- This gear turns the potentiometer that tells a hand mobiliser where its arms stand.
- Datum: the potentiometer's mounting face. Its bush ends at 5.5 mm. Its shaft is 3.98 mm in diameter and ends at 9.7 mm, with a flat 1.49 mm from the axis that starts at 5.65 mm.
- Driving pinion: brass, 17 teeth, module 0.5, 20° pressure angle, with teeth from 6.65 to 9.85 mm. Its axis is nominally 15.75 mm away, but the potentiometer sits in a drilled hole, so this varies a little.
- A bracket wall stands at 10 mm, with a 7.1 mm hole in line with the shaft.
- The pinion turns 784° over the stroke; the potentiometer has 340°.
- Load: the potentiometer's own friction. Any slip on the shaft falsifies the reading.
- Yearly need: 200.

The centre distance gives 46 teeth, so the potentiometer turns 784 × 17 / 46 = 290°, inside its 340°.

With almost no load, acetal is strong enough and runs well on brass. It also lets the wheel grip its shaft without a screw. The bore is broached to 3.93 mm, 0.05 mm under the shaft, and its flat is tight as well, so there is no play between wheel and shaft. A 4.6 mm countersink leads the shaft in.

The toothed face is 3.2 mm wide, like the pinion's. An 8 mm hub adds 1 mm toward the potentiometer, which leaves about 3.4 mm of grip on the shaft between the lead-ins. Both ends keep 0.15 mm of clearance, one to the bush and one to the wall.

The teeth are hobbed 0.08 mm thin, so that they don't bind if the drilled hole puts the axes slightly close.

The model, in CadQuery:

```python
"""Sensor wheel. z = 0 is the toothed face by the bracket wall, 9.85 mm from the potentiometer's mounting face; z points toward the potentiometer."""

import math
import cadquery as cq

LEAD_IN = 0.3
MODULE, PRESSURE_ANGLE = 0.5, 20
SENSOR_BACKLASH = 0.08  # off the acetal wheel, whose potentiometer sits in a drilled hole
SENSOR_TEETH = 46
GEAR_W = 3.2
FLAT = 0.5  # depth of the flats on round shafts
SENSOR_GRIP = 0.07  # the acetal wheel's bore is so much under size, and grips the potentiometer's shaft and its flat
ROOT_R = 0.5  # fillet between hub and gear
SENSOR_HUB_D = 8
SENSOR_HUB_L = 1
UNIT_SHAFT_D = 4


def polar(r, angle):
    return (r * math.cos(math.radians(angle)), r * math.sin(math.radians(angle)))


def teeth_outline(teeth, backlash):
    """Involute spur gear with a tooth on +x."""
    pitch, alpha = MODULE * teeth / 2, math.radians(PRESSURE_ANGLE)
    base, tip, root = pitch * math.cos(alpha), pitch + MODULE, pitch - 1.25 * MODULE

    def half(r):
        roll = math.acos(base / r)
        return math.degrees((math.pi * MODULE / 2 - backlash) / (2 * pitch) + math.tan(alpha) - alpha - math.tan(roll) + roll)

    outline = cq.Workplane("XY").moveTo(*polar(root, -half(root)))
    for k in range(teeth):
        a = 360 * k / teeth
        outline = (
            outline.threePointArc(polar(pitch, a - half(pitch)), polar(tip, a - half(tip)))
            .threePointArc(polar(tip, a), polar(tip, a + half(tip)))
            .threePointArc(polar(pitch, a + half(pitch)), polar(root, a + half(root)))
        )
        if k < teeth - 1:
            outline = outline.lineTo(*polar(root, a + 360 / teeth - half(root)))
    return outline.close()


# The gear and its hub, with the fillet on the gear's face
wheel = (
    teeth_outline(SENSOR_TEETH, SENSOR_BACKLASH)
    .extrude(GEAR_W)
    .faces(">Z")
    .workplane(origin=(0, 0, 0))
    .circle(SENSOR_HUB_D / 2)
    .extrude(SENSOR_HUB_L)
)
reach = SENSOR_HUB_D / 2 + 0.5
wheel = wheel.edges(
    cq.selectors.BoxSelector((-reach, -reach, GEAR_W - 0.1), (reach, reach, GEAR_W + 0.1), boundingbox=True)
).fillet(ROOT_R)

# The bore's flat faces +x, as a tooth does
bore_r = (UNIT_SHAFT_D - SENSOR_GRIP) / 2
flat_x = bore_r - FLAT
flat_y = math.sqrt(bore_r**2 - flat_x**2)
bore = (
    cq.Workplane("XY")
    .moveTo(flat_x, -flat_y)
    .lineTo(flat_x, flat_y)
    .threePointArc((-bore_r, 0), (flat_x, -flat_y))
    .close()
    .extrude(GEAR_W + SENSOR_HUB_L)
)

result = (
    wheel.cut(bore)
    .faces(">Z")
    .workplane(origin=(0, 0, 0))
    .cskHole(UNIT_SHAFT_D - 2 * FLAT, UNIT_SHAFT_D + 2 * LEAD_IN, 90)
)
```
